4,000 a year of a small toothed pinion, the driver in the last belt stage of a robot's roll axis.

It is pressed for good onto a steel shaft. Datum: the shaft's lower end. The seat is knurled, 8.03 mm across and 18 mm long, and ends at a collar of Ø15. A bearing begins 1 mm above the collar's lower face.

The belt is 3GT, 15 mm wide, at z = 1.5 to 16.5. The driven pulley has 57 teeth, is 117.6 mm away and has no upper flange, so the belt has to be held in line here. The stage must reduce by at least 3.5.

At peak the shaft brings 3.1 N m, in both directions.

57 / 3.5 allows 16 teeth at most, and fewer would only raise the belt's pull. With 16 the ratio is 3.56 and the pull 3.1 / 0.00764 = 406 N, over about seven teeth in mesh.

It is turned from toothed 6061 bar. The tooth roots lie at a radius of 6.1 mm, which leaves 2.1 mm of wall over the 8 mm bore. The reamed bore grips the knurl over 17.2 mm, all but its two lead-ins of 0.4 mm, so no key or set screw has to weaken that wall.

This pinion guides the belt for both pulleys, so it gets a flange at each end. The bar is turned down to Ø11 for 1 mm at both ends; a flange of 17 mm goes on each step, whose edge is then swaged over it. The belt has 16 mm between the flanges, half a millimetre of play on each side.

The part in build123d (millimetres):

```python
"""Intermediate pinion."""

import functools
import math
from typing import NamedTuple
from build123d import *

UP = (0, 0, 1)
DRILL_POINT = 140
LEAD_IN = 0.4


def lean(height, degrees):
    return height * math.tan(math.radians(degrees))


BELT_PITCH = 3
PITCH_LINE = 0.38
TOOTH_DEPTH, TOOTH_NOSE_R, TOOTH_FLANK_R, TOOTH_ROOT_R, TOOTH_PLAY = 1.14, 0.85, 1.52, 0.25, 0.03  # the 3GT tooth, and its play in a pulley's groove


class Pulley(NamedTuple):
    teeth: int

    @property
    def pitch_r(self):
        return self.teeth * BELT_PITCH / math.tau

    @property
    def tip_r(self):
        return round(self.pitch_r - PITCH_LINE, 2)

    @property
    def clear_r(self):
        """A radius outside the teeth, which the lathe leaves as the bar has them."""
        return self.tip_r + 0.3


class Belt(NamedTuple):
    """An endless belt on two pulleys; low is the height of its lower edge above the robot's foot, not above the pinion's z = 0."""

    small: Pulley
    large: Pulley
    teeth: int
    width: float
    low: float

    @property
    def span(self):
        free = self.teeth * BELT_PITCH - math.pi * (self.small.pitch_r + self.large.pitch_r)
        return (free + math.sqrt(free**2 - 8 * (self.large.pitch_r - self.small.pitch_r) ** 2)) / 4


LIFT_BELT = Belt(Pulley(36), Pulley(44), 81, 9, 258.5)
MOTOR_BELT = Belt(Pulley(20), Pulley(64), 75, 9, 284.5)
ROLL_BELT = Belt(Pulley(16), Pulley(57), 116, 15, 238.5)
RIM_T = 1
RIM_CHAMFER = 0.35
PINION_RIM = (11, 17)


def turned(profile):
    """The solid of an (r, z) outline about Z."""
    with BuildPart() as part:
        with BuildSketch(Plane.XZ):
            with BuildLine():
                Polyline(*profile, close=True)
            make_face()
        revolve(axis=Axis.Z)
    return part.part


def broken(outline, size=LEAD_IN):
    """An (r, z) outline in which each corner marked "c" is chamfered."""
    out = []
    for k, (r, z, *mark) in enumerate(outline):
        for other in (outline[k - 1], outline[(k + 1) % len(outline)]) if mark else ():
            step = size / math.hypot(other[0] - r, other[1] - z)
            out.append((r + (other[0] - r) * step, z + (other[1] - z) * step))
        out += [] if mark else [(r, z)]
    return out


def drill(*patterns):
    """Cuts patterns of holes into the piece that is being built."""
    for holes in patterns:
        r, over = (holes.tap or holes.d) / 2, 0 if holes.blind else 0.3
        outline = [(0, -0.3), (r, -0.3)]
        if holes.counterbore:
            seat_d, seat = holes.counterbore
            outline = [(0, -0.3), (seat_d / 2, -0.3), (seat_d / 2, seat), (r, seat)]
        if holes.countersink:
            mouth = outline[1][0]
            outline[1:2] = [(holes.countersink / 2 + 0.3, -0.3), (mouth, holes.countersink / 2 - mouth)]
        if holes.blind and holes.tap:
            outline += [(r, holes.thread), (holes.d / 2, holes.thread)]
            r = holes.d / 2
        outline += [(r, holes.depth + over), (0, holes.depth + over + holes.blind * lean(r, 90 - DRILL_POINT / 2))]
        tool = turned(outline)
        add([Plane(spot, z_dir=holes.way).location * tool for spot in holes.spots], mode=Mode.SUBTRACT)


@functools.cache
def pulley_bar(pulley):
    """The section of 3GT pulley bar: each groove is a round bottom between two flank arcs, rounded over into the lands."""
    nose, flank, sunk = TOOTH_NOSE_R + TOOTH_PLAY, TOOTH_FLANK_R + TOOTH_PLAY, TOOTH_DEPTH - TOOTH_NOSE_R
    aside = math.sqrt((flank - nose) ** 2 - sunk**2)
    turn = math.degrees(math.atan2(sunk, aside))
    with BuildSketch() as groove:
        with BuildLine():
            CenterArc((-sunk, 0), nose, 90 + turn, 180 - 2 * turn)
            left, right = CenterArc((0, -aside), flank, 90, turn), CenterArc((0, aside), flank, -90, -turn)
            Polyline(left @ 0, left @ 0 + (1, 0), right @ 0 + (1, 0), right @ 0)
        make_face()
    with BuildSketch() as section:
        Circle(pulley.tip_r)
        with PolarLocations(pulley.tip_r, pulley.teeth):
            add(groove.sketch, mode=Mode.SUBTRACT)
        fillet([v for v in section.vertices() if math.hypot(v.X, v.Y) > pulley.tip_r - 0.01], TOOTH_ROOT_R)
    return section.sketch


def cut_pulley(outline, pulley, *holes):
    """A length of pulley bar, turned to an outline and drilled."""
    low, high = min(z for _, z in outline), max(z for _, z in outline)
    with BuildPart() as part:
        extrude(Pos(0, 0, low - 1) * pulley_bar(pulley), high - low + 2, UP)
        add(turned(outline), mode=Mode.INTERSECT)
        drill(*holes)
    return part.part


def rimmed(belt, pulley, rim):
    """The outside of a flanged pulley, from z = 0: a step for each flange, the teeth between them."""
    step, top = rim[0] / 2, belt.width + 1 + RIM_T
    return [(step, 0), (step, RIM_T), (pulley.clear_r, RIM_T), (pulley.clear_r, top), (step, top), (step, top + RIM_T)]


def pulley_length(belt):
    return belt.width + 1 + 2 * RIM_T


ROLL_TOP, LIFT_TOP, IDLER_TOP = (pulley_length(belt) for belt in (ROLL_BELT, LIFT_BELT, MOTOR_BELT))
PINION_LENGTH = ROLL_TOP
PINION_BORE = 8
PINION = broken([*rimmed(ROLL_BELT, ROLL_BELT.small, PINION_RIM), (PINION_BORE / 2, PINION_LENGTH, "c"), (PINION_BORE / 2, 0, "c")])


def pinion_blank():
    return cut_pulley(PINION, ROLL_BELT.small)


blank = pinion_blank()
belt = ROLL_BELT
rim = PINION_RIM
flanges = 2

r = rim[0] / 2
with BuildPart() as part:
    add(blank)
    for end, inward in ((0, RIM_CHAMFER), (pulley_length(belt), -RIM_CHAMFER))[:flanges]:
        add(turned([(r - 0.5, end), (r + RIM_CHAMFER, end), (r, end + inward), (r - 0.5, end + inward)]))

result = part.part
```
